Design a tabletop robot's domed base cover, which carries its torso and call button. Millimetres from the table under the neck: x across, y rearward, z up.

- Skirt below: top edge z=42.5, ±76 wide, y −101 to 68, dipping to 16 across x ±34 in front, and z=32 round a tail ±49 wide, to y=122.
- Skirt tubes end at z=27, on (±57,−62), (±56,33), (±38,93); M3 screws come up through them.
- Button carrier: M3 screws from below at (±33.5,−72), z=53.
- Button: 58×25, round-ended, facing forward, centre z=37.5.
- Torso covers: inside 78 wide, y −32.8 to 31.3. Their M3 screws, along y at (x,z)=(±28.5,112), clamp whatever stands between y=5 and 7.16.
- Bearing block, 42 across, rises through the top at the origin; lamp plug at (−17,−19).
- Clear the frame inside: top z=76, x ±37, y −23.5 to 26, with a tongue at the same height, x ±22, back to y=60.
- Fill the skirt's switch recess, x=47–49, y=108.5±7.3, round a 12 button at z=19.
- Lifting load 25 N.
- 200 yearly; one moving side piece.

One ABS moulding with a 2.4 mm wall forms dome, rear box and hump, so no seam runs between them.

It draws upward. The button's window faces forward and takes the one side piece allowed. The torso's screws also run front to back, so their 3.6 mm holes are drilled.

Six bosses reach down to z=27 and meet the skirt's tubes, and two shorter ones take the button carrier. All eight have seats for heat-set inserts, since service would soon wear threads cut in plastic. The 25 N lift is about 4 N a screw.

On top stands a plinth, 74 by 63 mm, which keeps the torso from twisting, with about 0.5 mm of room in front and behind. Two tabs, 10 mm wide and 2 mm thick, rise from it to z=117, where the torso's screws clamp them. A 46 mm hole clears the bearing block, and a 13 mm one beside it passes the lamp's plug.

The model, in CadQuery:

```python
"""Lap."""

import math
import cadquery as cq

ALL = (-200, 200)
WALL = 2.4
PLAY = 0.3
RIB = 1.2
BOSS_D = 7.2
DRAFT = 0.6
LAP_ROWS = [(-3, 77.5, -106.5, 73, 3.9), (9, 76.5, -105, 71.5, 3.7), (21, 75.5, -103, 70, 3.5), (33, 74.5, -100.5, 68, 3.3),
            (45, 73, -97, 64.5, 3.1), (56, 70.5, -91.5, 60, 3), (66, 67, -83, 54.5, 2.9), (74.5, 62, -72.5, 48.5, 2.8),
            (81, 55.5, -60.5, 42, 2.8), (86, 47.5, -48, 36, 2.8), (89, 39.5, -37.5, 30.5, 2.8), (90.5, 31, -28, 24, 2.8)]
LAP_DIP = [(-30, 86), (-56, 79), (-84, 67.5)]  # floor of the recess between the knees, y and z
LAP_DIP_HALF = (22, 14)
LAP_DIP_TAPER = 12
LAP_DIP_END = (-45, 28, 60)  # a low curved step closes it in front: the centre's y, the radius, and its height
SKIRT_TOP = 42.5
SKIRT_NOTCH = (34, 16, 54)  # half width and height of the low front, half width at its shoulders
BOX_HALF, BOX_REAR, BOX_TOP, BOX_SEAM, BOX_R, BOX_TAPER = 49, 122, 63, 32, 6, 1
HUMP_HALF, HUMP_REAR, HUMP_TOP, HUMP_TAPER, HUMP_BLEND = 32, 100, 85, 10, 3
LAP_BLEND = 2.5  # where box and hump run into the dome
CALL_Z, CALL_SIZE = 37.5, (58, 25)
SWITCH_AT, SWITCH_TONGUE = (108.5, 19), 14
SWITCH_SUNK = 2.1
SWITCH_SEAT = 12.6
TORSO_R = 12.5
TORSO_SEAM = 5
TORSO_Z = 78
POST_Z = 27
LAP_POSTS, BOX_POSTS = [(s * x, y) for x, y in ((57, -62), (56, 33)) for s in (1, -1)], [(38, 93), (-38, 93)]
PLINTH_HALF, PLINTH_Y, PLINTH_TOP = 37, (-32.3, 30.8), 93
CARRIER_TOP, CARRIER_SCREWS = 53, [(33.5, -72), (-33.5, -72)]
TAB_SCREWS = [(s * 28.5, 112) for s in (1, -1)]
TAB_W, TAB_T, TAB_TOP, TAB_ROOM = 10, 2, 117, 2.16  # two tabs of the lap, clamped between the chest's bosses and the back's posts
INSERT_D = 4
CLEAR_M3 = 3.4
EMBLEM_PLUG = (-17, -12)
BLOCK_D = 42


def rise(run, angle):
    return run * math.tan(math.radians(angle))


def about(middle, width):
    return middle - width / 2, middle + width / 2


def polar(r, angle):
    return r * math.cos(math.radians(angle)), r * math.sin(math.radians(angle))


def block(xs, ys, zs):
    size = [max(v) - min(v) for v in (xs, ys, zs)]
    return cq.Workplane("XY").box(*size, centered=False).translate((min(xs), min(ys), min(zs)))


def cones(points, d, tip, root, draft=DRAFT):
    """Moulded bosses, or cored holes: d at the tip, growing toward the root."""
    height = abs(root - tip)
    return cq.Workplane(obj=cq.Compound.makeCompound([
        cq.Solid.makeCone(d / 2, d / 2 + rise(height, draft), height, cq.Vector(x, y, tip), cq.Vector(0, 0, root - tip))
        for x, y in points
    ]))


def rib(us, vs, tip, root, draft=DRAFT, corner=0):
    """A moulded rib, or pocket: us by vs at the tip, growing toward the root."""
    grow = rise(abs(root - tip), draft)
    foot = cq.Sketch().rect(*[max(w) - min(w) + 2 * grow for w in (us, vs)])
    if corner:
        foot = foot.vertices().fillet(corner + grow)
    plane = cq.Plane((sum(us) / 2, sum(vs) / 2, root), (1, 0, 0), (0, 0, tip - root))
    return cq.Workplane(plane).placeSketch(foot).extrude(abs(root - tip), taper=draft)


def insert_holes(points, mouth, floor):
    """The tapered seat of a heat-set insert, cored on down to the wall."""
    return cones(points, INSERT_D + 0.04 - 2 * rise(abs(floor - mouth), DRAFT), floor, mouth)


def lap_outline(half, y0, y1, n, count=32):
    """Points round a full oval, from the middle of the rear."""
    points = []
    for k in range(count):
        c, s = polar(1, 90 + 360 * k / count)
        r = (abs(c) ** n + abs(s) ** n) ** (-1 / n)
        points.append((half * r * c, (y0 + y1) / 2 + (y1 - y0) / 2 * r * s))
    return points


def lap_body(inset=0):
    sections = []
    for k, (z, half, y0, y1, n) in enumerate(LAP_ROWS):
        below, above = LAP_ROWS[max(k - 1, 0)], LAP_ROWS[min(k + 1, len(LAP_ROWS) - 1)]
        lean = math.atan2(above[2] - below[2] + below[1] - above[1], 2 * (above[0] - below[0]))
        step = inset * math.cos(lean)
        points = [cq.Vector(x, y, z - inset * math.sin(lean)) for x, y in lap_outline(half - step, y0 + step, y1 - step, n)]
        spline = cq.Edge.makeSpline(points, periodic=True, parameters=list(range(len(points) + 1)))
        sections.append(cq.Wire.assembleEdges([spline]))
    return cq.Workplane(obj=cq.Solid.makeLoft(sections))


def lap_dip(grow=0):
    (y0, z0), (ym, zm), (y1, z1) = LAP_DIP
    a, b = (h + grow for h in LAP_DIP_HALF)
    dip = (
        cq.Workplane("YZ")
        .moveTo(y0, z0 - grow)
        .threePointArc((ym, zm - grow), (y1, z1 - grow))
        .lineTo(y1, z0 + 10)
        .lineTo(y0, z0 + 10)
        .close()
        .extrude(BOX_HALF, both=True)
    )
    for s in (1, -1):
        along = cq.Vector(s * (a - b), y0 - y1, z0 - z1)
        up = cq.Vector(s * rise(1, LAP_DIP_TAPER), 0, 1)
        flank = cq.Plane((s * b, y1, z1), normal=along.cross(up) * s)
        dip = dip.cut(cq.Workplane(flank).rect(400, 400).extrude(150))
    y, r, z = LAP_DIP_END
    return dip.intersect(cones([(0, y)], 2 * (r + grow), z, z0 + 20, LAP_DIP_TAPER))


def box_body(inset=0):
    at_top = inset + rise(BOX_TOP - inset - BOX_SEAM, BOX_TAPER)
    return (
        rib((at_top - BOX_HALF, BOX_HALF - at_top), (30, BOX_REAR - at_top), BOX_TOP - inset, -5, draft=BOX_TAPER)
        .edges()
        .filter(lambda e: e.Center().z > 0 and e.Center().y > 40)
        .fillet(BOX_R - inset)
    )


def hump_body(inset=0):
    return (
        cq.Workplane("XY", origin=(0, HUMP_REAR / 2, BOX_TOP - 8))
        .rect(2 * (HUMP_HALF - inset), HUMP_REAR - 2 * inset)
        .extrude(HUMP_TOP - BOX_TOP + 8 - inset, taper=HUMP_TAPER)
        .edges("not <Z")
        .fillet(BOX_R - 1 - inset)
    )


def lap_skin():
    """Dome, box and hump, blended into each other."""
    foot = cq.selectors.BoxSelector((-HUMP_HALF, 0, BOX_TOP - 0.1), (HUMP_HALF, HUMP_REAR, BOX_TOP + 0.1), boundingbox=True)
    return (
        box_body()
        .union(block(about(0, 80), (-10, 40), (BOX_TOP - 10, BOX_TOP)))
        .union(hump_body())
        .edges(foot)
        .fillet(HUMP_BLEND)
        .union(lap_body())
        .faces("%BSPLINE")
        .sort(lambda f: f.Area())
        .last()  # the dome
        .edges()
        .filter(lambda e: e.Center().y > 20 and 0 < e.Center().z < HUMP_TOP + 0.1)
        .fillet(LAP_BLEND)
    )


def plinth_body(inset=0):
    """Stands on the lap inside the torso, and clocks it."""
    return rib((inset - PLINTH_HALF, PLINTH_HALF - inset), (PLINTH_Y[0] + inset, PLINTH_Y[1] - inset),
               PLINTH_TOP - inset, TORSO_Z, draft=1, corner=TORSO_R - 1 - inset)


def above_skirt(drop=0):
    """All that lies above the skirt's upper edge."""
    low_half, low, high_half = SKIRT_NOTCH
    right = [(low_half + drop / 2, low - drop), (high_half + drop / 2, SKIRT_TOP - drop), (150, SKIRT_TOP - drop), (150, 150)]
    return (
        cq.Workplane("XZ")
        .polyline(right + [(-x, z) for x, z in right[::-1]])
        .close()
        .extrude(-ALL[0])
        .edges("|Y")
        .filter(lambda e: abs(e.Center().x) < 90)
        .fillet(9)
        .union(block((-150, 150), (0, ALL[1]), (SKIRT_TOP - drop, 150)))
    )


def call_opening():
    depth = 125 - 88
    inner, outer = 0.3, 0.3 + rise(depth, 1)
    return (
        cq.Workplane("XZ", origin=(0, -88, CALL_Z))
        .slot2D(CALL_SIZE[0] + 2 * inner, CALL_SIZE[1] + 2 * inner)
        .workplane(offset=depth)
        .slot2D(CALL_SIZE[0] + 2 * outer, CALL_SIZE[1] + 2 * outer)
        .loft(ruled=True)
    )


def lap_moulding():
    """The domed lap with its rear box and hump."""
    rim = BOX_SEAM + PLAY
    room = lap_body(WALL).cut(lap_dip(WALL))
    under = lap_body(-0.2).cut(block(ALL, ALL, (SKIRT_TOP + PLAY, 100)))
    box = box_body().intersect(block(ALL, ALL, (rim, SKIRT_TOP + PLAY))).cut(under)

    bosses = cones(LAP_POSTS, BOSS_D, POST_Z, 90).union(cones(CARRIER_SCREWS, BOSS_D, CARRIER_TOP, 90))
    for x, y in LAP_POSTS:
        bosses = bosses.union(rib((x, 1.5 * x), about(y, RIB), SKIRT_TOP + 2, 90))
    bosses = (
        bosses.cut(insert_holes(LAP_POSTS, POST_Z, 85))
        .cut(insert_holes(CARRIER_SCREWS, CARRIER_TOP, 85))
        .intersect(lap_body(WALL - 0.4))
    )

    box_bosses = cones(BOX_POSTS, BOSS_D, POST_Z, BOX_TOP)
    for x, y in BOX_POSTS:
        box_bosses = box_bosses.union(rib((x, 1.5 * x), about(y, RIB), BOX_SEAM + 2, BOX_TOP))
    box_bosses = box_bosses.cut(insert_holes(BOX_POSTS, POST_Z, BOX_TOP)).intersect(box_body(WALL - 0.4))

    lap = lap_skin().cut(lap_dip()).intersect(above_skirt(-PLAY)).union(box).union(plinth_body())
    for hollow in (room, box_body(WALL), hump_body(WALL), plinth_body(WALL), call_opening()):
        lap = lap.cut(hollow)
    lap = lap.union(bosses).union(box_bosses)
    lap = lap.union(rib((SWITCH_X + PLAY, BOX_HALF - 0.2), about(SWITCH_AT[0], SWITCH_TONGUE), SWITCH_AT[1] + 2 + PLAY, rim + 0.5))  # the tongue over the power button
    lap = lap.cut(cq.Workplane("YZ", origin=(BOX_HALF - 4, 0, 0)).moveTo(*SWITCH_AT).circle(SWITCH_SEAT / 2).extrude(5))
    for x, _ in TAB_SCREWS:
        lap = lap.union(rib(about(x, TAB_W), about(TORSO_SEAM + TAB_ROOM / 2, TAB_T), TAB_TOP, PLINTH_TOP - 1))
    top = cq.Workplane("XY", origin=(0, 0, PLINTH_TOP - WALL - 1))
    lap = lap.cut(top.circle((BLOCK_D + 4) / 2).extrude(WALL + 2))
    lap = lap.cut(cq.Workplane("XY", origin=(EMBLEM_PLUG[0], -19, PLINTH_TOP - WALL - 1)).circle(13 / 2).extrude(WALL + 2))  # passes the emblem's plug
    return lap


SWITCH_X = BOX_HALF + rise(BOX_SEAM - SWITCH_AT[1], BOX_TAPER) - SWITCH_SUNK

lap = lap_moulding().cut(
    cq.Workplane("XZ", origin=(0, TORSO_SEAM + TAB_ROOM + 1, 0))
    .pushPoints(TAB_SCREWS)
    .circle((CLEAR_M3 + 0.2) / 2)
    .extrude(TAB_ROOM + 2)
)  # drilled

result = lap
```
